This is what guests look at: the front of the robot's head, white, with two eyes. 100 a year.

Origin: the seam plane behind the face, on the centreline at ear height; x points forward. The styled outer surface is supplied. It is about 320 wide and 250 high at the seam, narrows forward, and ends about 127 ahead.

An internal rib stands 3 mm forward of the seam and is bonded inside. A mouth piece is bonded outside, low on the centreline.

The eyes sit at y = ±77, z = −1, square to the surface. Each has a 47.4 mm collar that comes through from behind, and a flat 55 mm flange that is bonded to the back. Its lens stands 6 mm proud of the surface round the collar, and should stay inside the styled surface. Hands may push with 75 N. Steam and grease get wiped off daily.

At 100 a year a large, thin, curved skin suits vacuum forming, here from 6 mm ABS sheet, painted white. The shell has about 1.9 times the area of its opening, so the sheet thins to about 3 mm on average, which is the wall drawn; 3 mm sheet would leave only about 1.6 mm. The surface narrows all the way forward, so the shell draws straight off its form. It is trimmed 0.1 mm ahead of the seam plane.

Each eye gets a dish 7 mm deep. The lens then stays 1 mm inside the styled surface.

The dish's floor is flat and 54 mm across, which gives the eye's flange a flat back to bond to. Its wall slopes at 32°, so the sheet can stretch in and release, and the brim is blended with a 14 mm radius.

Forming can't place a hole well enough. The two 48 mm eye holes are therefore cut afterwards in a jig, with 0.3 mm of room round each collar.

The model, in build123d:

```python
"""Face shell. The brief's origin lies at (55, 0, 1178) here; x points forward, z up."""

import functools
import math
from build123d import *

WALL = 3  # formed ABS shells
GLUE = 0.1  # bond line
FACE_X = 55
HEAD = [(40, 183, -112, 1299, 1050, 1100, 1), (105, 146, -106, 1297, 1056, 1100, 1), (149, 125, -86, 1276, 1069, 1100, 0.85),
        (157, 74, -60, 1249, 1088, 1106, 0.55), (163, 52, -42, 1230, 1125, 1138, 0.3), (164, 40, -14, 1208, 1148, 1158, 0.18)]
BROW_R, BROW_LEAN, CHIN, CREASE_BLEND = 76, 31, 12, 5
AFT = (-1, 0, 0)
EYE_Y = 77
EYE_Z = 1177
EYE_HOLE = 48
DISH_DEPTH, DISH_R, DISH_SLOPE = 7, 27, 32


def along(points, t, closed=False):
    """The uniform cubic B-spline of these control points at t, from 0 to 1; an open one runs from the first point to the last."""
    beyond = lambda end, near: tuple(2 * a - b for a, b in zip(end, near))
    net = [points[-1], *points, *points[:2]] if closed else [beyond(*points[:2]), *points, beyond(points[-1], points[-2])]
    k = min(int(t * (len(net) - 3)), len(net) - 4)
    f = t * (len(net) - 3) - k
    weights = ((1 - f) ** 3, 3 * f**3 - 6 * f * f + 4, 1 + 3 * f * (1 + f - f * f), f**3)
    return tuple(sum(w * p[i] for w, p in zip(weights, net[k:])) / 6 for i in range(3))


def faired(cage, inset, closed=False, density=4):
    """A smooth solid lofted inside a cage of rows, each running anticlockwise about the loft's way; inset: so far inside that skin."""
    nv, nu, step, wires = (len(cage) - 1) * density, (len(cage[0]) - (not closed)) * density, 1e-4, []
    for i in range(nv + 1):
        row, ahead = ([along(column, i / nv + e) for column in zip(*cage)] for e in (0, step))
        points, outline = [], []
        for j in range(nu + (not closed)):
            p, pu, pv = (Vector(along(r, j / nu + e, closed)) for r, e in ((row, 0), (row, step), (ahead, 0)))
            points.append(p - ((pu - p) / step).cross((pv - p) / step).normalized() * inset)
            outline.append(p)
        if i in (0, nv):  # the two ends stay flat
            flat = (outline[nu // 3] - outline[0]).cross(outline[2 * nu // 3] - outline[0]).normalized()
            level = (points[nu // 2] - outline[0]).dot(flat)
            points = [p - flat * ((p - outline[0]).dot(flat) - level) for p in points]
        edge = Edge.make_spline(points, periodic=closed, parameters=list(range(nu + 1)))
        wires.append(Wire([edge] if closed else [edge, Edge.make_line(points[-1], points[0])]))
    return Solid.make_loft(wires)


@functools.cache
def head(inset=0.0):
    def ring(y, cheek, back, top, bottom, crease, f):
        r, lean, chin = BROW_R * f, BROW_LEAN * f, CHIN * f
        side = [(back + r * 0.9, top), (back + 8 * f, top - 8 * f), (back, (top + bottom) / 2), (back + 8 * f, bottom + 8 * f), (back + r * 0.9, bottom),
                (0, bottom - 3 * f), (cheek - chin - 30 * f, bottom + 2 * f), (cheek - chin, bottom + 4 * f), (cheek - 0.15 * chin, crease - CREASE_BLEND * f), (cheek, crease),
                (cheek, crease + CREASE_BLEND * f), (cheek - 0.38 * lean, (top + crease) / 2 - 10 * f), (cheek - 0.8 * lean, top - r), (cheek - lean, top - 5 * f), (cheek - lean - r - 40 * f, top + f)]
        return [(x, y, z) for x, z in side[::-1]]
    return faired([ring(-y, *r) for y, *r in HEAD[::-1]] + [ring(*r) for r in HEAD], inset, closed=True)


def slab(x=(-2000, 2000), y=(-2000, 2000), z=(-2000, 2000)):
    return Solid.make_box(x[1] - x[0], y[1] - y[0], z[1] - z[0], Plane((x[0], y[0], z[0])))


def tangent(solid, point, way):
    """The plane that touches the skin where a line from outside, through point along way, meets it."""
    hits = max(solid.faces(), key=lambda f: f.area).find_intersection_points(Axis(Vector(point) - Vector(way) * 900, way))
    spot, normal = min(hits, key=lambda h: h[0].dot(Vector(way)))
    normal = -normal if normal.dot(Vector(way)) > 0 else normal
    return Plane(spot, Vector(0, 0, 1).cross(normal), normal)


def at(point, way=(0, 0, 1), x=None):
    """A place whose z axis points along way."""
    return Location(Plane(point, x or ((0, -1, 0) if abs(way[0]) == 1 else (1, 0, 0)), way))


def profile(*points):
    """A closed outline of (radius, height) points, to be revolved about z."""
    return Face(Wire.make_polygon([(r, 0, z) for r, z in points]))


@functools.cache
def eyes():
    right = tangent(head(), (0, -EYE_Y, EYE_Z), AFT)
    return [Location(right), at((right.origin.X, EYE_Y, EYE_Z), (right.z_dir.X, -right.z_dir.Y, right.z_dir.Z), (-right.x_dir.X, right.x_dir.Y, 0))]


def face_form(inset):
    """The head with its two eye dishes."""
    floor, r = -DISH_DEPTH - inset, DISH_R + inset * math.tan(math.radians(DISH_SLOPE / 2))
    with BuildPart() as form:
        add(head(inset) & slab(x=(FACE_X - 20, 400)))
        with Locations(eyes()):
            add(Solid.revolve(profile((0, floor), (r, floor), (r + 16 / math.tan(math.radians(DISH_SLOPE)), floor + 16), (0, floor + 16)), 360, Axis.Z), mode=Mode.SUBTRACT)
        brims = [e for f in form.faces().filter_by(GeomType.CONE) for e in f.edges() if e.geom_type == GeomType.BSPLINE]
        fillet(brims, 14 - inset)
    return form.part


with BuildPart() as shell:
    add(face_form(0) & slab(x=(FACE_X + GLUE, 400)))
    add(face_form(WALL), mode=Mode.SUBTRACT)
    with Locations(eyes()):
        Hole(EYE_HOLE / 2, 20)

result = shell.part
```
